Design the foot that holds one end of a therapist's handle on the back of a walking exoskeleton. Each handle is a U of 15.875 mm tube with two such feet, on the outer face of an 8 mm aluminium side wall.

Measure from that face and from the wall's rear edge. The tube's axis runs straight back, 10 mm off the face. The tube starts 12 mm ahead of the edge, has a 4.1 mm cross hole 5 mm behind it, square to the wall, and begins to bend 23 mm behind it. The wall has two M5 threads, 6 mm ahead of the edge and 17 mm above and below the axis. A battery begins 19 mm ahead of the edge, and its ears come within 27 mm of the axis in height.

The therapist may pull with 300 N in any direction at the grip, 71 mm behind the edge; two feet share it. Indoor use. We need 400 a year, for left and right.

The foot must grip a tube that overhangs the wall, and carry a sideways pull into two screws close to the wall's edge. Its share is 150 N. Prying about its front edge, 83 mm from the grip and 6 mm from the screws, that puts 150 × 83 / 6 = 2.1 kN on the pair, well within two M5 screws.

I mill it from 7075-T6, then tumble and anodise it. A 20 mm square boss surrounds a reamed 15.98 mm bore, which leaves 2 mm of wall and a thin gap for adhesive. The bore is 24 mm long, from the tube's end to 12 mm behind the edge, clear of the bend. A 3.98 mm hole takes a pressed 4 mm dowel through the tube, so the joint does not rest on glue alone.

Beside the boss the body drops to two lugs 8 mm thick, with 5.5 mm holes and room for the screw heads. It is the same above and below the axis, so one part serves all four places.

The part in build123d (millimetres):

```python
"""Handle socket. x = 0 lies on the wall's outer face, y runs to the back with the wall's rear edge at y = 214, and z = 0 is the height of the tube's axis."""

import math
from collections import namedtuple
from build123d import *

HANDLE_FOOT, HANDLE_BOSS, HANDLE_SCREWS, HANDLE_PIN_Y, HANDLE_LUG = (202, 226), 10, (208, 17), 219, 8
PITCH = {3: 0.5, 4: 0.7, 5: 0.8, 6: 1, 8: 1.25}
CLEAR = {3: 3.4, 4: 4.5, 5: 5.5, 6: 6.6, 8: 9}
X = Vector(1, 0, 0)
Y = Vector(0, 1, 0)
CUT = Mode.SUBTRACT


def polar(r, degrees):
    return r * math.cos(math.radians(degrees)), r * math.sin(math.radians(degrees))


def rounded_corner(before, corner, after):
    """Start, middle and end of the arc that rounds a corner (u, v, r); the corner alone if it has no r."""
    p = Vector(*corner[:2])
    if len(corner) < 3 or not corner[2]:
        return [p]
    a, b = (Vector(*before[:2]) - p).normalized(), (Vector(*after[:2]) - p).normalized()
    half, r = math.acos(a.dot(b)) / 2, corner[2]
    return [p + a * (r / math.tan(half)), p + (a + b).normalized() * (r / math.sin(half) - r), p + b * (r / math.tan(half))]


def closed(stations):
    edges = []
    for here, following in zip(stations, stations[1:] + stations[:1]):
        if len(here) == 3:
            edges.append(Edge.make_three_point_arc(*here))
        if (here[-1] - following[0]).length > 1e-6:
            edges.append(Edge.make_line(here[-1], following[0]))
    face = Face(Wire(edges))
    return face if face.normal_at().Z > 0 else -face


def outline(*corners):
    """A sketch through corners (u, v), or (u, v, r) where they are rounded."""
    return closed([rounded_corner(corners[k - 1], c, corners[(k + 1) % len(corners)]) for k, c in enumerate(corners)])


def rect(u0, u1, v0, v1, r=0):
    return outline((u0, v0, r), (u1, v0, r), (u1, v1, r), (u0, v1, r))


def blend(r, first, *others):
    """Sketches merged into one, with the inside corners rounded for a cutter."""
    face = (first + others).face()
    inside = lambda v: sum(face.is_inside(Vector(v) + Vector(*polar(0.2, 7 + 15 * k))) for k in range(24))
    return face.fillet_2d(r, [v for v in face.vertices() if inside(v) > 12])


def pad_x(sketch, x0, x1, mode=Mode.ADD):
    """Extrudes a sketch in (y, z) from x0 to x1."""
    extrude(Plane.YZ.offset(x0) * sketch, x1 - x0, dir=X, mode=mode)


Bore = namedtuple("Bore", "kind at way d depth sink blind")
HOLE_TABLE = []


def hole(at, way, d, depth, kind="drill", sink=0, blind=False):
    """A hole from its mouth along a way. kind: drill, ream, socket (reamed down to the drill's point), bore, flat, tap or mouth (the far end of another); sink: diameter of a 90 degree mouth."""
    HOLE_TABLE.append(Bore(kind, tuple(at), tuple(way), d, depth, sink, blind))
    r = d / 2
    corners = [(0, 0), *([(sink / 2, 0), (r, sink / 2 - r)] if sink else [(r, 0)]), (r, depth)]
    if blind and kind in ("tap", "ream"):
        r, depth = (round(d - PITCH[d], 1) / 2, depth + 3 * PITCH[d]) if kind == "tap" else (r - 0.25, depth + 1)
        corners += [(r, corners[-1][1]), (r, depth)]
    corners.append((0, depth + (0.6 * r if blind else 0)))
    plane = Plane(at, z_dir=way)
    revolve(plane * (Plane.XZ * outline(*corners)), Axis(at, way), mode=CUT)


def reamed(at, way, d, depth, blind=False):
    """H7, with a lead-in."""
    hole(at, way, d, depth, "ream", d + 0.8, blind)


(front, back), (y, z), boss = HANDLE_FOOT, HANDLE_SCREWS, HANDLE_BOSS
with BuildPart() as part:
    pad_x(blend(5, rect(front, 2 * y - front, -z - 6, z + 6, 5), rect(front + 1, back, -boss, boss, 1)), 0, 2 * boss)
    for side in (-1, 1):
        pad_x(rect(front, back, side * boss, side * 30), HANDLE_LUG, 2 * boss, CUT)
        hole((HANDLE_LUG, y, side * z), -X, CLEAR[5], HANDLE_LUG)
    reamed((boss, back, 0), -Y, 15.98, back - front)
    reamed((2 * boss, HANDLE_PIN_Y, 0), -X, 3.98, 2 * boss)

result = part.part
```
